The control housing of a gantry cutter needs its outer wall, 300 a year. It is welded into a 1.5 mm hood whose outside runs from y = -132 to 290. The hood's top is level at z = 256 as far as y = -40, rises at 27 degrees to z = 372, and falls by a 28 mm bevel at the rear. Seen from the front, the hood's edge stands at x = -116 from z = 55 to 145, slopes out to x = -209 at z = 198, and goes straight up. The housing weighs about 12 kg. It drops over M5 screws in the truck beneath, at y = -110 and 235, z = 64. The wall carries an 80 mm fan that blows in through a filter on the outside (screws 71.5 mm square), a 22 mm stop button within easy reach, a mains inlet (48 x 28 mm, screws 60 mm apart), a clip for its cord, a 16 mm signal socket and an M4 earth stud. Dust and spatter fall from above.

The hood's edge asks for two upright faces joined by a slope. One laser-cut sheet with two bends gives all three and saves two long welds. I keep to 1.5 mm DC01, like the hood, so the welds join equal thicknesses.

The upper face is exposed and easy to reach, so the stop button goes there, at y = 75, z = 226, and the fan behind it, with a 72 mm air hole under its filter. The lower face lies 93 mm further in, under the slope. The mains inlet, signal socket, cord clip and earth stud sit there, sheltered from what falls.

Two 5.5 mm slots open at the lower edge, so the housing drops over its loosened screws and lifts off again.

The inlet and the cord clip screw into clinch nuts, because 1.5 mm is too thin for an M4 thread. The inlet's own sizes put its two nuts 6 mm from the edge of its cut-out, 0.9 mm less than the usual 6.9 mm for M4, and pressing them in with that edge free would bulge it. So I have them pressed in with a steel block filling the 48 x 28 mm cut-out, which holds the edge. The wall is powder-coated with the finished housing, threads and earth point masked.

CAD program (build123d, mm):

```python
"""Housing outer side."""

import math
from build123d import *

SHEET, BEND_R = 1.5, 1.5            # housings and covers
PLATE = 12                          # the truck's plate; the housing's screws sit at half its thickness
ROD_Z = 36
ROLLER_W = 16
SPACER_L = 14
HOUSE_X, HOUSE_Y0, HOUSE_Y1, HOUSE_Z0 = 116, -132, 290, 55
WALL_X = HOUSE_X - SHEET
TRUCK_Z0 = ROD_Z + ROLLER_W / 2 + SPACER_L
SKIRT_Y, SKIRT_Z = (-110, 235), TRUCK_Z0 + PLATE / 2
DESK_X, DESK_Z, DESK_Y, DESK_SLOPE, DESK_TOP, DESK_BEVEL = -209, 256, -40, 27, 372, 28
DESK_KNEE = (198, 145)              # the overhang's underside, outer and inner height
DESK_PROFILE = [(HOUSE_Y0, HOUSE_Z0), (HOUSE_Y0, DESK_Z), (DESK_Y, DESK_Z),
                (DESK_Y + (DESK_TOP - DESK_Z) / math.tan(math.radians(DESK_SLOPE)), DESK_TOP),
                (HOUSE_Y1 - DESK_BEVEL, DESK_TOP), (HOUSE_Y1, DESK_TOP - DESK_BEVEL), (HOUSE_Y1, HOUSE_Z0)]
DESK_STEP = [(DESK_X, DESK_TOP + 10), (DESK_X, DESK_KNEE[0]), (-HOUSE_X, DESK_KNEE[1]), (-HOUSE_X, HOUSE_Z0)]
PLUG_AT = (-112, 86)
FAN_HOLES = 71.5
FAN_AT = (160, 250)
FAN_WAY = 72
ESTOP_AT, INLET_AT, INLET_CUT, INLET_HOLES = (75, 226), (165, 108), (48, 28), 60
CORD_CLIP = (262, 106)
EARTH_AT = (255, 130)
CLEAR = {3: 3.4, 4: 4.5, 5: 5.5, 6: 6.6, 8: 9, 10: 11}
CLINCH = {4: (5.4, 7.9), 5: (6.4, 8.7)}
X = Vector(1, 0, 0)
Z = Vector(0, 0, 1)
FOOTED = (Align.CENTER, Align.CENTER, Align.MIN)


def facing(points, along):
    return Locations(*(Plane(Vector(*p), z_dir=along) for p in points))


def boss(points, along, d, length, mode=Mode.ADD):
    with facing(points, along):
        Cylinder(d / 2, length, align=FOOTED, mode=mode)


def bore(points, along, d, depth, lead=0.0):
    boss(points, along, d, depth, Mode.SUBTRACT)
    if lead:
        with facing(points, along):
            Cone(d / 2 + lead, d / 2 - lead, 2 * lead, align=FOOTED, mode=Mode.SUBTRACT)


def outline(plane, points, radii=0.0):
    """A closed outline; radii is one radius for all corners, or one for each."""
    radii = radii if isinstance(radii, list) else [radii] * len(points)
    with BuildSketch(plane) as sketch:
        Polygon(*points, align=None)
        for radius in sorted(set(radii) - {0}):
            vertices = sketch.vertices()
            fillet([min(vertices, key=lambda v: math.dist((v.X, v.Y), p)) for p, r in zip(points, radii) if r == radius], radius)
    return sketch.sketch


def prism(plane, points, start, end, radii=0.0, mode=Mode.ADD):
    """An outline on Plane.YZ, XZ or XY, extruded from start to end along x, y or z."""
    along = Vector(*map(abs, plane.z_dir))
    extrude(outline(Plane(along * start, plane.x_dir, plane.z_dir), points, radii), end - start, along, mode=mode)


def beside(points, gap):
    """The line that runs gap to the right of the given one, and whether each corner turns right."""
    ways = [(Vector(*b) - Vector(*a)).normalized() for a, b in zip(points, points[1:])]
    pairs = list(zip(ways[:1] + ways, ways + ways[-1:]))
    moved = [Vector(*p) + (a + b).cross(Z) * (gap / (1 + a.dot(b))) for p, (a, b) in zip(points, pairs)]
    return [(p.X, p.Y) for p in moved], [a.cross(b).Z < 0 for a, b in pairs[1:-1]]


def folded(plane, points, t, r, start, end):
    """Bent sheet, t thick to the right of the line through the points, with inside radius r."""
    inner, right = beside(points, t)
    radii = [0, *(r + t * turn for turn in right), 0, 0, *(r + t * (not turn) for turn in right[::-1]), 0]
    prism(plane, [*points, *inner[::-1]], start, end, radii)


def slot(plane, a, b, width, start, end):
    along = Vector(*map(abs, plane.z_dir))
    with BuildSketch(Plane(along * start, plane.x_dir, plane.z_dir)) as sketch:
        SlotCenterPoint(((a[0] + b[0]) / 2, (a[1] + b[1]) / 2), b, width)
    extrude(sketch.sketch, end - start, along, mode=Mode.SUBTRACT)


def corners(w, h, at=(0, 0)):
    return [(at[0] + x * w / 2, at[1] + y * h / 2) for x, y in ((-1, -1), (1, -1), (1, 1), (-1, 1))]


def on_x(x, points):
    return [(x, y, z) for y, z in points]


def inside(profile, start, end, mode=Mode.ADD):
    """What a hood of this profile encloses, between two x."""
    points, right = beside(profile, SHEET)
    prism(Plane.YZ, points, start, end, [0, *(BEND_R + SHEET * (not turn) for turn in right), 0], mode)


def skirt_slots(x0, x1):
    for y in SKIRT_Y:
        slot(Plane.YZ, (y, HOUSE_Z0 - 5), (y, SKIRT_Z), CLEAR[5], x0, x1)


def inlet_screws():
    return [(INLET_AT[0] + k * INLET_HOLES / 2, INLET_AT[1]) for k in (-1, 1)]


with BuildPart() as part:
    folded(Plane.XZ, DESK_STEP[::-1], SHEET, BEND_R, HOUSE_Y0, HOUSE_Y1)
    inside(DESK_PROFILE, DESK_X - 1, 0, Mode.INTERSECT)
    skirt_slots(-HOUSE_X, -WALL_X)
    bore(on_x(DESK_X, [FAN_AT]), X, FAN_WAY, SHEET)
    bore(on_x(DESK_X, corners(FAN_HOLES, FAN_HOLES, FAN_AT)), X, CLEAR[4], SHEET)
    bore(on_x(DESK_X, [ESTOP_AT]), X, 22.3, SHEET)
    prism(Plane.YZ, corners(*INLET_CUT, INLET_AT), -HOUSE_X, -WALL_X, 1, Mode.SUBTRACT)
    # A steel block fills the inlet's cut-out while its two clinch nuts are pressed in, so near the edge
    bore(on_x(-HOUSE_X, [*inlet_screws(), CORD_CLIP]), X, CLINCH[4][0], SHEET)
    bore(on_x(-HOUSE_X, [PLUG_AT]), X, 16.2, SHEET)
    bore(on_x(-HOUSE_X, [EARTH_AT]), X, CLEAR[4], SHEET)

result = part.part
```
